Two thin fuselage shells butt together at z = 0, and the right-hand seam needs a backing piece that also lines up what meets there. Datum: middle of the wing's trailing edge; right is -x, y aft, z up.

The shells are 1 mm thick. Their outer half width is 48 at y = -558, 70 at -466 and 80 at -304. The seam runs from the nose to y = -218, where the wing root's flange begins at x = -94.5. A 3 mm tube lies on the centreline in the nose.

Two 3 mm frames stand with their front faces at y = -331.5 and -245, and must be held in place fore and aft. Their edges are notched at the seam, 14.4 mm high and 1.15 mm deep, to clear the backing piece. A canard plugs in from outside: its 8.3 sleeve at y = -404, z = 0.5 reaches in to x = -72. Its 8.2 socket at y = -432, z = 0.5 has a flat roof at z = 3.5 and needs a peg out to x = -88, with an M3 screw from above at x = -83. The peg sees about 9 N. We build 100 a year.

The strip follows a curved seam and carries a peg and lugs, so I print it in PA12 as one piece; no tool pays at 100 a year.

It is 14 mm wide, which gives each shell 7 mm of lap, and 1 mm thick. A 0.15 mm glue line separates it from the skins. Round the canard's two holes it widens to an oval pad, 84 x 26 mm, so the shells are backed where they are cut.

The peg is 8 mm across with a flat on top at z = 3.5 for an M3 insert. The sleeve, 28 mm aft, stops the canard turning on the peg. A 13 mm boss behind the skin carries the peg's 9 N into the pad. The sleeve passes through an 8.5 mm hole.

At each frame stand two lugs, 1.5 mm thick and 3.2 mm apart. The 3 mm frame slides between them from the side, before the strip goes into the shell, and needs no jig while the glue sets.

CAD program (CadQuery, mm):

```python
"""Right joiner."""

import math
import cadquery as cq

SHELL = 1.0
BOND = 0.15
LINING = SHELL + BOND
SKIN = 1.0
FULLNESS, DRAFT = 0.66, 2  # of the fuselage's section, where 0.55 is an ellipse; its lean at the seam
FUSELAGE = [  # y, half width, belly, back
    (-594, 4, -5.5, 2), (-592.5, 12, -11, 6.5), (-588, 23, -18, 14), (-578, 35, -26, 24), (-558, 48, -36, 36), (-518, 61, -48, 50), (-466, 70, -56, 59),
    (-390, 77, -60, 65), (-304, 80, -60, 66), (-228, 80, -59, 63), (-153, 75, -54, 55), (-90, 64, -43, 42), (-10, 41, -20, 21)]
TAIL_Y = -14  # blunt end of the body
DECK_TOP, DECK_BOTTOM = 19, -16  # of the flat tail that holds the servos
FRONT_FRAME_Y = -331.5
MIDDLE_FRAME_Y = -245
FRAME_T = 3
RIM = 6.5
JOINER_W, JOINER_PAD, JOINER_LUG = 14, (-414, 42, 13), 74  # strips that back the shells' seam; y and half axes of their pad at the canard; x of their lugs
GAP = 0.3
FIT = 0.2  # play of bonded spigots and spars
ROOT_X = 101
CANARD_PEG = (83, -432, 0.5)
PEG_D = 8
PEG_FLAT = 3
PEG_END = 5
FLARE = [(124, -205, -140, 15.6, -174, -7.5), (111, -209, -144, 17, -172, -8.8), (ROOT_X, -214, -148, 19, -170, -10.8)]  # x, nose y, crest y and z, belly y and z
FAIRING = [FLARE[-1], (91, -223, -153, 22.5, -169, -14.5), (82, -238, -160, 27, -168, -19.5), (74, -255, -166, 32, -168, -25.5), (64, -268, -170, 39, -168, -34),
           (50, -274, -170, 45, -168, -42), (32, -275, -170, 47, -168, -45), (12, -275, -170, 47, -168, -45)]
CANARD_SPAR = (-404, 0.5, 200)
CANARD_SLEEVE = (8.3, 72)  # a canard's pilot in the shells: diameter, x of its inner end
PITOT_D = 3
INSERT_L = {2: 3, 2.5: 4, 3: 4, 4: 6}


def outline(x, *spans):
    """A closed section across the span at x, from the control points (y, z) of its curves; gaps between them are straight."""
    edges = []
    for span, following in zip(spans, (*spans[1:], spans[0])):
        edges.append(cq.Edge.makeBezier([cq.Vector(x, y, z) for y, z in span]))
        if math.dist(span[-1], following[0]) > 1e-6:
            edges.append(cq.Edge.makeLine(cq.Vector(x, *span[-1]), cq.Vector(x, *following[0])))
    return cq.Wire.assembleEdges(edges)


def leading_edge(nose, crest, top, belly, bottom):
    """The two curves of an aerofoil's nose: from the belly to the nose, and on to the crest."""
    return ([(belly, bottom), (nose + 0.3 * (belly - nose), bottom), (nose, 0.6 * bottom), (nose, 0)],
            [(nose, 0), (nose, 0.55 * top), (nose + 0.35 * (crest - nose), top), (crest, top)])


def run_out(y0, z0, y1, z1):
    """The curve from an aerofoil's thickest place to its tail."""
    return [(y0, z0), (y0 + 0.35 * (y1 - y0), z0), (y0 + 0.7 * (y1 - y0), z1 + 0.35 * (z0 - z1)), (y1, z1)]


def aerofoil(x, nose, crest, top, belly, bottom, tail):
    """tail: its y, and the heights of its upper and lower edge."""
    return outline(x, *leading_edge(nose, crest, top, belly, bottom),
                   run_out(crest, top, tail[0], tail[1]), run_out(belly, bottom, tail[0], tail[2])[::-1])


def slopes(rows):
    """How fast each of a row's sizes changes with its first one."""
    return [[(v - u) / (b[0] - a[0]) for u, v in zip(a, b)] for a, b in zip([rows[0], *rows], [*rows[1:], rows[-1]])]


def fuselage(wall=0):
    wires = []
    for (y, half, belly, back), rates in zip(FUSELAGE, slopes(FUSELAGE)):
        lean = math.atan((rates[1] + rates[3]) / 2)
        y, inset = y + wall * math.sin(lean), wall * math.cos(lean)
        halves = []
        for side, high in ((1, back - inset), (-1, belly + inset)):
            wide = side * (half - inset)
            draw_in = -FULLNESS * high * math.tan(math.radians(DRAFT))
            halves.append(cq.Edge.makeSpline(
                [cq.Vector(wide, y, 0), cq.Vector(0, y, high), cq.Vector(-wide, y, 0)],
                tangents=[cq.Vector(6 * draw_in, 0, 6 * FULLNESS * high),
                          cq.Vector(-6 * FULLNESS * wide, 0, 0),
                          cq.Vector(6 * draw_in, 0, -6 * FULLNESS * high)],
                parameters=[0, 0.5, 1],
                scale=False,
            ))
        wires.append(cq.Wire.assembleEdges(halves))
    return cq.Solid.makeLoft(wires)


def wing_fairing(wall=0):
    """The blend from the fuselage to the left wing's root; at the rear it is the flat tail."""
    wires = []
    for (x, nose, crest, top, belly, bottom), rates in zip(FAIRING, slopes([FLARE[-2], *FAIRING])[1:]):
        nose, top, bottom = (v + way * wall * math.hypot(1, rates[k]) for v, way, k in ((nose, 1, 1), (top, -1, 3), (bottom, 1, 5)))
        wires.append(aerofoil(x, nose, crest, top, belly, bottom, (TAIL_Y + 2, DECK_TOP - wall, DECK_BOTTOM + wall)))
    return cq.Solid.makeLoft(wires)


ANY = (-900, 900)


def around(middle, size):
    return middle - size / 2, middle + size / 2


def block(x, y, z):
    """A box between two values on each axis."""
    return (
        cq.Workplane("XY")
        .box(*(b - a for a, b in (x, y, z)), centered=False)
        .translate((x[0], y[0], z[0]))
    )


def rod(start, d, length):
    """A round bar along x."""
    return cq.Workplane("YZ", origin=start).circle(d / 2).extrude(length)


def peg(place, length):
    """A peg along x with a flat on top."""
    x, y, z = place
    insert_hole = cq.Workplane("XY", origin=(x, y, z + PEG_FLAT)).circle((3 + 1) / 2).extrude(-(INSERT_L[3] + 1))
    return (
        rod((x + PEG_END - length, y, z), PEG_D, length)
        .cut(block(ANY, ANY, (z + PEG_FLAT, 99)))
        .faces(">X").edges().chamfer(0.6)
        .cut(insert_hole)
    )


def hull(wall=0):
    """The left side of the body, as far as the joiner needs it."""
    return cq.Workplane(obj=fuselage(wall)).union(cq.Workplane(obj=wing_fairing(wall)))


def make_left_joiner():
    """A strip behind the seam, from the nose to the root rib, on which both shells lap. Its peg sets it in the shells, and its lugs set the frames."""
    pad_y, *pad = JOINER_PAD
    room = hull(LINING + SKIN).cut(rod((JOINER_LUG - 4.5, *CANARD_PEG[1:]), PEG_D + 5, 10))
    for y in (FRONT_FRAME_Y, MIDDLE_FRAME_Y):
        for side in around(y + FRAME_T / 2, FRAME_T + FIT + 1.5):
            room = room.cut(block((JOINER_LUG, ROOT_X), around(side, 1.5), ANY))

    canard_pad = cq.Workplane("YZ", origin=(ROOT_X / 2, pad_y, CANARD_SPAR[1])).ellipse(*pad).extrude(ROOT_X / 2)
    return (
        block((2 * PITOT_D, ROOT_X - RIM - GAP), (-600, -218), around(0, JOINER_W))
        .union(canard_pad)
        .intersect(hull(LINING))
        .cut(room)
        .union(peg(CANARD_PEG, CANARD_PEG[0] + PEG_END - JOINER_LUG + 3))
        .cut(rod((0, *CANARD_SPAR[:2]), CANARD_SLEEVE[0] + FIT, ROOT_X))
    )


result = make_left_joiner().mirror("YZ")
```
